- Job: stop a robot wrist's motor when power fails, by rising into the path of a star-shaped brake wheel.
- Guide: a reamed Ø4 mm bore, 18.6 mm deep, parallel to the motor axis. Its mouth is the datum.
- Wheel: its arms sweep from 3.9 to 5.1 mm above the datum. Their tips end 3.1 mm short of the bore's axis.
- Below the pin: a Ø3.6 mm spring in the same bore, which needs 5.5 mm of length when the pin is down.
- Above: a Ø1.5 mm solenoid rod pushes the pin down 3 mm and holds it with 1.5 N. The rod then stops with its end 2.9 mm above the datum.
- Load: up to about 800 N sideways from an arm, by estimate.
- Oiled surroundings inside a closed joint; 9,000 a year.

The wheel's arms never reach the bore, so a plain pin would miss them. A Ø10 mm head reaches 5 mm from the axis and overlaps the tips by 1.9 mm. It is 2.5 mm thick: pushed down, it clears the wheel by 1 mm; raised, it spans 3.4 to 5.9 mm and covers the wheel's whole thickness.

The stem is Ø3.85 mm, which leaves 0.15 mm of play so that a weak spring can lift it. At 13.5 mm long, it leaves the spring its 5.5 mm and still has 10 mm in the bore when raised.

The blow acts 4.5 mm above the bore's mouth. Bending is 800 × 4.5 / 5.6 = 640 MPa, so mild steel is out. I use 42CrMo4, heat treated to bear 1,250 MPa and blackened. The part is round throughout and is turned from bar, with small chamfers that help it into the bore.

The part in build123d (millimetres):

```python
"""Brake pin. z = 0 is the underside of its head, 0.4 mm above the bore's mouth when the pin is down."""

from types import SimpleNamespace
from build123d import *

WRIST_PITCH = 94.65
SMALL = SimpleNamespace(
    name="Small", d=75, wall=2.8, port=WRIST_PITCH - 47.5, face=-47.5, rim=26.5, top=56, tilt=0, shoulder=13,
    band=4.7, pale=2.5, lid_posts=(12, 12, 12), post_r=29.5, posts=(60, 180, 300), pads=(125, 235),
    m=3, bolts=8, bolt_circle=62, bolt=8, washer=0.5, pilot=54, flange=2.5, web=4.5, keyhole=6.8, slot=3.2, twist=13,  # seam
    align=-45, align_m=4, align_screw=12, dog=(2.5, 2),  # alignment screw: angle on the port, thread, length and point
    gear=14, gear_d=70, race=-38.5, seat=-22, brim=2.5, race_d=53, teeth_d=35.6, ring_d=50, ring=-45.5,  # gear
    gear_screws=9, gear_start=20, gear_circle=64, gear_screw=22, ring_circle=44, ring_screw=16, o_ring=(54, 1.5), output_o_ring=(37, 0.8),
    bearing="6803", journal=17, bearing_d=26, bearing_w=5, inner_ring=19.9, bearing_z=-17.5, seal=(22, 28, 4),
    shaft_bore=14, cam_bore=18.5, cam_d=25.1, cam_w=6.5, keyed=True, collar=24, collar_w=2.5,
    tube_d=12.7, tube_bore=10.2, tube_seat=12, boss=0,
    stator_d=50, stator_bore=35, rotor_bore=26, stack=(-10, 4), winding=4, wheel_r=25.5, brake_r=28.6, brake=100,
    wheel_ring=37, wheel_arm=(5, 2.5, 4), pin=(4, 13.5, 10), pin_name="Brake pin",
    hub_collar=35, slip_d=35, slip_washer=(0.5, 3, 2.1, 65), preload_washer=(0.3, 4, 1.5, 65), preload_bore=21,
    board_r=33.3, motor_leads=262, heads=(217, 143), guide=300, per_amp=0.09, rated=11, peak=28)
SMALL.plugs = {"J1": (16, 180), "J2": (15, 62), "J3": (18, 15), "J4": (19, 344), "J5": (21.6, 262), "J6": (16, 104), "J7": (21.5, 217), "J8": (21.5, 143)}
PIN_HEAD = 2.5
PIN_PLAY = 0.15


def broken(profile):
    """A closed profile of (diameter, z) or (diameter, z, chamfer) as (radius, z), with its chamfers cut."""
    corners, points = [Vector(p[0] / 2, p[1]) for p in profile], []
    for k, (p, here) in enumerate(zip(profile, corners)):
        sides = (corners[k - 1], corners[(k + 1) % len(corners)])
        points += [here + (side - here).normalized() * p[2] for side in sides] if len(p) > 2 else [here]
    return [(p.X, p.Y) for p in points]


def brake_pin_profile(s):
    """The wheel's blow of 800 N bends its stem with 640 MPa of the 1250 that it bears, and presses the mouth of its reamed bore with 138 MPa of the 160 that the cast aluminium there bears."""
    bore, long, head = s.pin
    return [(0, -long), (bore - PIN_PLAY, -long, 0.15), (bore - PIN_PLAY, 0, 0.3), (head, 0), (head, PIN_HEAD, 0.3), (0, PIN_HEAD)]


SMALL.leads = {"J1": 31, "J2": 30, "J3": 26, "J4": 26, "J5": 48, "J6": 22, "J7": 50, "J8": 40, "glue": 19.5}
profile = brake_pin_profile(SMALL)
blends = ()

with BuildPart() as piece:
    with BuildSketch(Plane.XZ) as section:
        with BuildLine():
            Polyline(*broken(profile), close=True)
        make_face()
        for d, z, radius in blends:
            fillet(section.vertices().sort_by_distance((d / 2, z))[0], radius)
    revolve(axis=Axis.Z)

result = piece.part
```
